Behind the stator of a servo motor, one piece must carry the rear bearing, the holding brake and the encoder's cover. Zero is its joint with the housing; plus points toward the shaft's tip.
- Housing bore 75 mm, sealed by a 1.5 mm O-ring.
- Four M4 tie screws at (35.5, 22) and every quarter turn, tips at -9 mm.
- Bearing 15 × 35 × 11 mm, from +7.5 to -3.5 mm, free to slide. A wave washer behind it needs 1.5 mm. Radial load 196 N.
- A 23 mm hub, already on the shaft, must pass through.
- Brake: 58 mm rim, seat at -7 mm, three M3 screws on a 52 mm circle from 30 degrees, a 3 mm dowel at (26, 0). Torque 3.2 N m.
- Cover: a 1.5 mm silicone gasket on the shield's face at -11 mm, squeezed to 1.2 mm by the cover's face at -12.2 mm; 66.9 mm lip that must stop at -9.5 mm, four M3 screws at (35, -21.5) and every quarter turn.
- M5 screws with 10 mm washers pass the corners on a 90 mm circle.
- Sealed to IP64; 20,000 a year.

Bearing and brake must run true to the housing, so I turn their seats in one die casting of A380, with the casting cored and ribbed between them.

The bearing seat is 35.02 mm, so the ring can slide as the shaft grows. A free ring can also creep round. An O-ring of 1.5 mm cord in the seat has 1.2 mm of room and stops that. The floor at -5 mm leaves the washer its 1.5 mm.

The central hole is 25 mm, which lets the 23 mm hub through. The brake's rim sits in a 58 mm recess, and the dowel has its own boss. At 26 mm radius, 3.2 N m puts only 123 N on it.

A 67 mm bore, 1.5 mm deep, takes the cover's lip and gives it a stop. The outline has relieved corners for the mounting screws. Its lobes are cored out beyond each thread, leaving 7 mm of thread for the tie and cover screws.

The part in CadQuery (millimetres):

```python
"""Rear shield. z = 0 is its joint with the housing; the stations named Z_ count from the motor's mounting face."""

import cadquery as cq
from math import cos, radians, sin, tan

FRAME = 80
HALF = FRAME / 2
FLAT = 53                       # width of each side, between the relieved corners
RELIEF_R, LOBE_R = 5.3, 3       # each relief clears an M5 mounting screw with its 10 mm washer (ISO 7089)
STOCK = 0.6                     # left on the castings for machining
DRAFT_OUT, DRAFT_IN, CAST_R = 1.5, 3.5, 0.6
LEAD_IN = 0.5
FLANGE_T = 14
HOUSING_L = 75
SHIELD_T = 11
Z_HOUSING = -FLANGE_T
Z_SHIELD = Z_HOUSING - HOUSING_L
Z_REAR_BEARING = -81.5
Z_BRAKE = -96
PILOT_D = 70
TIE_AT = (35.5, 22)             # the first of four tie screws, in a pinwheel
REAR_BEARING = (15, 35, 11)     # 6202
SPIGOT_L, SPIGOT_PLAY = 4.5, 0.03
O_GROOVE_W = 2
O_GROOVE_DEPTH = 1.15
O_GROOVE_AT = 2
HOLLOW_R, RIB_T = 34.3, 3
LOBE_CORE, LOBE_CORE_D = 4.6, 5.6
REAR_BORE = 75
REAR_BOSS_D, SHIELD_FLOOR, SHIELD_HOLE = 42, -5, 25
LIP_D, LIP_SEAT, BRAKE_D = 67, 1.5, 58
BRAKE_CIRCLE, TRIPOD = 52, 30   # three screws, the first at this angle
BOSS_D, BRAKE_PIN, BRAKE_PIN_AT = 7, (3, 8), (26, 0)        # the dowel clocks the brake
COVER_AT = (35, -21.5)          # the first of four cover screws
PRESS = 0.01                    # the dowel's hole is this much smaller than the dowel


def polar(r, angle):
    return r * cos(radians(angle)), r * sin(radians(angle))


def pinwheel(at):
    """Four places, a quarter turn apart."""
    x, y = at
    return [(x, y), (-y, x), (-x, -y), (y, -x)]


def tripod(circle):
    return [polar(circle / 2, TRIPOD + 120 * k) for k in range(3)]


TIES, COVER_SCREWS = pinwheel(TIE_AT), pinwheel(COVER_AT)


def outline(points):
    """A closed sketch through the points; a third number rounds that corner."""
    corners = [p[:2] for p in points]
    sketch = cq.Sketch().polygon([*corners, corners[0]])
    for p in points:
        if len(p) == 3:
            sketch = sketch.reset().vertices(cq.selectors.NearestToPointSelector((*p[:2], 0))).fillet(p[2])
    return sketch.reset()


def revolved(profile):
    return cq.Workplane("XZ").placeSketch(outline(profile)).revolve(360, (0, 0, 0), (0, 1, 0))


def frame_outline(z=0, inset=0):
    """The square with relieved corners that housing, shield, gasket and cover share."""
    half, flat = HALF - inset, FLAT / 2 - inset
    points = []
    for a, b, c in zip(pinwheel((half, -flat)), pinwheel((half, flat)), pinwheel((flat, flat))):
        points += [(*a, LOBE_R - inset), (*b, LOBE_R - inset), (*c, RELIEF_R + inset)]
    return outline(points).moved(cq.Location(cq.Vector(0, 0, z)))


def spigot(bore, face, way):
    """From the joint face to the end of a spigot that enters the housing."""
    r, end = (bore - SPIGOT_PLAY) / 2, face + way * SPIGOT_L
    return [(r, face), (r, end - way * LEAD_IN), (r - LEAD_IN, end)]


def groove(r_from, r_to, z, width):
    return [(r_from, z + width / 2), (r_to, z + width / 2), (r_to, z - width / 2), (r_from, z - width / 2)]


SWING = 60      # clears the outline's corners
REAR_BOSS_H, BRAKE_FLOOR = Z_REAR_BEARING + 1 - Z_SHIELD, Z_BRAKE - Z_SHIELD
SHIELD_SPIGOT = spigot(REAR_BORE, 0, 1)
SHIELD_BORE = [(REAR_BEARING[1] / 2 + LEAD_IN, REAR_BOSS_H), (REAR_BEARING[1] / 2 + 0.01, REAR_BOSS_H - LEAD_IN), (REAR_BEARING[1] / 2 + 0.01, SHIELD_FLOOR),
               (SHIELD_HOLE / 2, SHIELD_FLOOR), (SHIELD_HOLE / 2, BRAKE_FLOOR - 1.5)]
SHIELD_O_GROOVE = groove(REAR_BORE / 2 + 1, REAR_BORE / 2 - O_GROOVE_DEPTH, O_GROOVE_AT, O_GROOVE_W)
Z_CREEP_RING = Z_REAR_BEARING - REAR_BEARING[2] / 2     # an O-ring keeps the floating outer ring from creeping round
SHIELD_CREEP_GROOVE = groove(REAR_BEARING[1] / 2 - 1, REAR_BEARING[1] / 2 + O_GROOVE_DEPTH + 0.05, Z_CREEP_RING - Z_SHIELD, O_GROOVE_W)
SHIELD_BACK = [(LIP_D / 2 + 0.3, -SHIELD_T), (LIP_D / 2, 0.3 - SHIELD_T), (LIP_D / 2, LIP_SEAT - SHIELD_T), (BRAKE_D / 2 + 0.3, LIP_SEAT - SHIELD_T),
               (BRAKE_D / 2, LIP_SEAT - SHIELD_T + 0.3), (BRAKE_D / 2, BRAKE_FLOOR), (SHIELD_HOLE / 2 - 1, BRAKE_FLOOR)]


def shield_casting():
    rear, seat = -SHIELD_T - STOCK, REAR_BEARING[1] / 2
    inset = (STOCK - rear) * tan(radians(DRAFT_OUT))
    casting = (
        cq.Workplane("XY")
        .placeSketch(frame_outline(STOCK), frame_outline(rear, inset))
        .loft(ruled=True)
        .cut(cq.Workplane("XY").circle(PILOT_D / 2 + 2).extrude(FRAME, both=True))
    )
    # spigot, web and bearing boss; on the back the seats of cover and brake
    casting = casting.union(revolved([
        (seat - 0.25, REAR_BOSS_H + STOCK), (REAR_BOSS_D / 2, REAR_BOSS_H + STOCK), (REAR_BOSS_D / 2 + 0.7, SHIELD_FLOOR + 0.5, 1.5),
        (HOLLOW_R, SHIELD_FLOOR + 0.5, 2), (HOLLOW_R + 0.6, SPIGOT_L + STOCK), (REAR_BORE / 2 + 0.3, SPIGOT_L + STOCK),
        (REAR_BORE / 2 + 0.6, STOCK, CAST_R), (REAR_BORE / 2 + 1.5, STOCK), (REAR_BORE / 2 + 1.5, rear), (LIP_D / 2 - 0.4, rear),
        (LIP_D / 2 - 0.7, rear + LIP_SEAT, CAST_R), (BRAKE_D / 2 - 0.4, rear + LIP_SEAT), (BRAKE_D / 2 - 0.7, BRAKE_FLOOR - STOCK, CAST_R),
        (SHIELD_HOLE / 2 - 0.8, BRAKE_FLOOR - STOCK), (SHIELD_HOLE / 2 - 0.4, SHIELD_FLOOR + STOCK), (seat - 0.9, SHIELD_FLOOR + STOCK, CAST_R)]))
    # the lobes are cored out behind each thread
    for places, face, depth in ((COVER_SCREWS, STOCK + CAST_R, -LOBE_CORE - CAST_R), (TIES, rear, LOBE_CORE)):
        casting = casting.cut(
            cq.Workplane("XY", origin=(0, 0, face)).pushPoints(places).circle(LOBE_CORE_D / 2).extrude(depth, taper=DRAFT_IN + 1.5)
        )
    floor = cq.Workplane("XY", origin=(0, 0, SHIELD_FLOOR))
    ribs = (
        floor.polarArray(28, TRIPOD, 360, 3).rect(16, RIB_T)
        .polarArray(28, 0, 360, 2).rect(16, RIB_T)
        .extrude(-SHIELD_FLOOR - 1, taper=DRAFT_IN + 1)
    )

    def at_rib_root(edge):
        """Where a rib meets floor, boss or wall; the long edges on top of the ribs stay sharp."""
        if edge.geomType() == "LINE" and edge.Center().z > SHIELD_FLOOR + 1:
            return False
        middle = cq.Vertex.makeVertex(*edge.positionAt(0.5).toTuple())
        return min(middle.distance(rib) for rib in ribs.vals()) < 0.01

    casting = casting.union(ribs).edges().filter(at_rib_root).fillet(CAST_R)
    # bosses for the brake's screws and dowel
    bosses = (
        cq.Workplane("XY", origin=(0, 0, SHIELD_FLOOR))
        .pushPoints([*tripod(BRAKE_CIRCLE), BRAKE_PIN_AT])
        .circle(BOSS_D / 2 + 0.4)
        .extrude(-SHIELD_FLOOR, taper=DRAFT_IN + 1)
    )
    return casting.union(bosses)


between, far = HOLLOW_R - 6, -SHIELD_T - 2
shield = (
    shield_casting()
    .cut(revolved([(SWING, 0), *SHIELD_SPIGOT, (between, SPIGOT_L), (between, REAR_BOSS_H), *SHIELD_BORE,
                   (0, SHIELD_BORE[-1][1]), (0, REAR_BOSS_H + 2), (SWING, REAR_BOSS_H + 2)]))
    .cut(revolved([(SWING, -SHIELD_T), *SHIELD_BACK, (0, SHIELD_BACK[-1][1]), (0, far), (SWING, far)]))
    .cut(revolved(SHIELD_O_GROOVE))
    .cut(revolved(SHIELD_CREEP_GROOVE))
)
for places, diameter in ((TIES, 4), ([*COVER_SCREWS, *tripod(BRAKE_CIRCLE)], 3), ([BRAKE_PIN_AT], BRAKE_PIN[0] - PRESS)):
    shield = shield.cut(cq.Workplane("XY").pushPoints(places).circle(diameter / 2).extrude(FRAME, both=True))

result = shield
```
